Please design the guard for the outlet side of a small extractor fan on a soldering machine. People reach behind the machine to change solder reels, so fingers must be kept from the blades, yet the air has to get out: the fan works against a hose and a filter already.

Datum is the centre of the fan's outlet face. The frame is 60 mm square with four 4.3 mm holes on a 50 mm square, and long M4 screws pass through guard and fan together. The opening is 57 mm across, with a 31 mm hub in its middle. The rotor begins 13 mm inside the face.

The air is warm and carries traces of flux. 200 a year.

Fingers and airflow pull against each other, so I use narrow slots with narrow bars. Nine slots, 4 mm wide at 6 mm pitch, keep a fingertip out with the rotor 13 mm behind. The bars between them are 2 mm. Slot lengths run from 28 to 56 mm and follow a 56 mm circle, so none is wasted on the fan's frame.

Together they open about 1,590 mm², but the hub lies right behind the middle ones and shuts about 510 mm² of that. The air gets about 1,080 mm², 60 % of the ring between hub and frame.

The guard is a flat square of 1.2 mm S235, 62 mm wide with 4 mm corners. It is laser-cut in one go and powder coated against the flux. Four 4.5 mm holes take the fan's own screws, so it needs no fixing of its own.

The model, in CadQuery:

```python
"""Finger guard for the fan's outlet side."""

import math
import cadquery as cq

CLEAR = {3: 3.4, 4: 4.5, 5: 5.5, 6: 6.6}  # ISO 273 medium
SHEET = 1.2
VENT = (36, 4)
FAN_S = 60
FAN_HOLES = [(x, y) for x in (-25, 25) for y in (-25, 25)]
GUARD_R, GUARD_PITCH = 28, 6  # radius that the slots' ends follow, and their pitch; VENT[1] is their width
GUARD_SLOTS = [(k * GUARD_PITCH, 2 * round(math.sqrt(GUARD_R ** 2 - (k * GUARD_PITCH) ** 2))) for k in range(-4, 5)]  # place and length

lid = (
    cq.Workplane("XY")
    .box(FAN_S + 2, FAN_S + 2, SHEET, centered=(True, True, False))
    .edges("|Z")
    .fillet(4)
    .faces(">Z")
    .workplane(origin=(0, 0, 0))
    .pushPoints(FAN_HOLES)
    .hole(CLEAR[4])
)
for y, length in GUARD_SLOTS:
    slot = cq.Workplane("XY").pushPoints([(0, y)]).slot2D(length, VENT[1]).extrude(SHEET)
    lid = lid.cut(slot)

result = lid
```
